- The cross piece of the fork that holds a mower track's front idler. It ties the two cheeks together and passes their load to a sliding tube behind.
- Datum: the centre of the tube's front end.
- The tube is 44.45 mm wide and 31.75 mm high, with a 2.8 mm wall.
- The cheeks are 6.35 mm plates standing upright along the machine. Their inner faces are 62.5 mm apart, and their rear edges, level with the datum, are 68 mm high and centred on it.
- The idler's rim comes to 37 mm ahead of the datum.
- At worst the idler, centred 119 mm ahead of the datum and 19 mm above it, pushes back with 3.1 kN and down with 1.1 kN, shared by the cheeks.
- Mud, water and stones. 1,000 a year.

The cheeks set the outline: 62.5 mm wide to fit between them, and 68 mm high so that the weld runs the full height of their rear edges. What remains to choose is the thickness.

Each cheek brings 1.55 kN along its middle plane, 13.6 mm outside the middle of the tube's side wall. That bends the plate by 21 N m. Counting only the 31.75 mm of height that the tube backs up, 7.94 mm plate has a section modulus of 334 mm³ and sees about 63 MPa. The downward load twists each side by 65 N m, of which the backward push, 19 mm above the datum, takes off 29 N m; the remaining 36 N m adds some 27 MPa of shear. Both are modest for S235 beside a weld. It leaves 29 mm to the idler for packed mud.

It is a plain laser-cut rectangle. A fork folded from one sheet would save two welds, but its legs are too deep for the press brake.

The model, in build123d:

```python
"""Fork back."""

from functools import cache
from build123d import *

T8 = 7.94
SPACER_L = 5.6
RING_FLOAT, AXLE_PLAY = 0.15, 0.5  # at each side of an inner ring; at each end of an axle, until its bolts draw the cheeks in
IDLER_HALF = 25
FORK_H = 68
FORK_IN = 2 * (IDLER_HALF + RING_FLOAT + SPACER_L + AXLE_PLAY)


@cache
def make_fork_back():
    with BuildPart() as plate:
        with BuildSketch():
            Rectangle(FORK_IN, FORK_H)
        extrude(amount=T8)
    return plate.part


result = make_fork_back()
```
